A robot's front bumper is a hollow rubber switch strip that must be held firmly to a plastic nose panel. This part goes between the two. Datum: the robot's middle plane, on the panel's seat.

- The seat is flat to 95 mm either side, then curves back at a radius of 150 mm through 21°. It lies in a recess about 38 mm high.
- The panel has three M4 inserts on the seat's centre line: in the middle and 85 mm to each side.
- The strip is 30 mm high and self-adhesive. A channel in its back, 9 mm high and 3 mm deep, leaves room for screw heads.
- The strip's lead has a plug 10 mm across, which goes through to the panel 24 mm to the robot's right.
- The wheels can push the bumper against a post with about 250 N.
- Wet, outdoors; 150 a year.

Adhesive wants a stiff, clean surface, so the strip goes on a metal rail and the rail is screwed to the panel.

The rail is 2 mm aluminium 5052, laser cut and powder coated. Both ends are rolled to 150 mm on the inside, so its back lies on the seat all along. The 250 N then passes straight through into the panel, and the rail hardly bends.

It is 28 mm high, so the strip hides it by 1 mm above and below, and about 303 mm across.

Three 4.5 mm holes take M4 button-head screws, whose 2.2 mm heads fit the strip's channel. They are tightened before the strip is stuck on. An 11 mm hole passes the plug, so the lead needn't be cut.

CAD program (FreeCAD, mm):

```python
"""Front rail, at its place in the robot.

The origin is on the floor in the robot's middle plane, 179 behind the panel's seat and 134 below the seat's centre line. The nose points to -y, the robot's left is +x.
"""

import math
import FreeCAD as App
import Part
from FreeCAD import Vector

CLEAR = {2.5: 2.9, 3: 3.4, 4: 4.5, 5: 5.5, 6: 6.6}
RAIL_T = 2
FRONT_RAIL = dict(y=-179, straight=95, radius=150, sweep=21, leg=2, z=134, high=30, deep=22, screws=(-85, 0, 85))
BUMPER_LEAD_X = -24
PLUG_HOLE = 11
BACK = Vector(0, 1, 0)


def rail_line(rail, out, z):
    """Edges of a bumper's line in plan, that far out from the back of its rail, from -x to +x."""
    radius = rail["radius"] + out

    def point(side, degrees, leg=0):
        angle = math.radians(degrees)
        x = rail["straight"] + radius * math.sin(angle) + leg * math.cos(angle)
        y = rail["y"] + rail["radius"] - radius * math.cos(angle) + leg * math.sin(angle)
        return Vector(side * x, y, z)

    sweep, leg = rail["sweep"], rail["leg"]
    return [
        Part.LineSegment(point(-1, sweep, leg), point(-1, sweep)).toShape(),
        Part.Arc(point(-1, sweep), point(-1, sweep / 2), point(-1, 0)).toShape(),
        Part.LineSegment(point(-1, 0), point(1, 0)).toShape(),
        Part.Arc(point(1, 0), point(1, sweep / 2), point(1, sweep)).toShape(),
        Part.LineSegment(point(1, sweep), point(1, sweep, leg)).toShape(),
    ]


def rail_band(rail, first, last, high):
    """A band along a bumper, from first to last out from the back of its rail."""
    z = rail["z"] - high / 2
    inner = rail_line(rail, first, z)
    outer = rail_line(rail, last, z)
    left = Part.makeLine(inner[0].firstVertex().Point, outer[0].firstVertex().Point)
    right = Part.makeLine(outer[-1].lastVertex().Point, inner[-1].lastVertex().Point)
    wire = Part.Wire([left, *outer, right, *inner[::-1]])
    return Part.Face(wire).extrude(Vector(0, 0, high))


def rail_points(rail, out, across=None):
    return [Vector(x, rail["y"] - out, rail["z"]) for x in across or rail["screws"]]


rail = FRONT_RAIL

strip = rail_band(rail, 0, RAIL_T, rail["high"] - 2)
holes = [Part.makeCylinder(CLEAR[4] / 2, RAIL_T, p, BACK) for p in rail_points(rail, RAIL_T)]
holes += [Part.makeCylinder(PLUG_HOLE / 2, RAIL_T, p, BACK) for p in rail_points(rail, RAIL_T, [BUMPER_LEAD_X])]

result = strip.cut(holes)
Part.show(result)
```
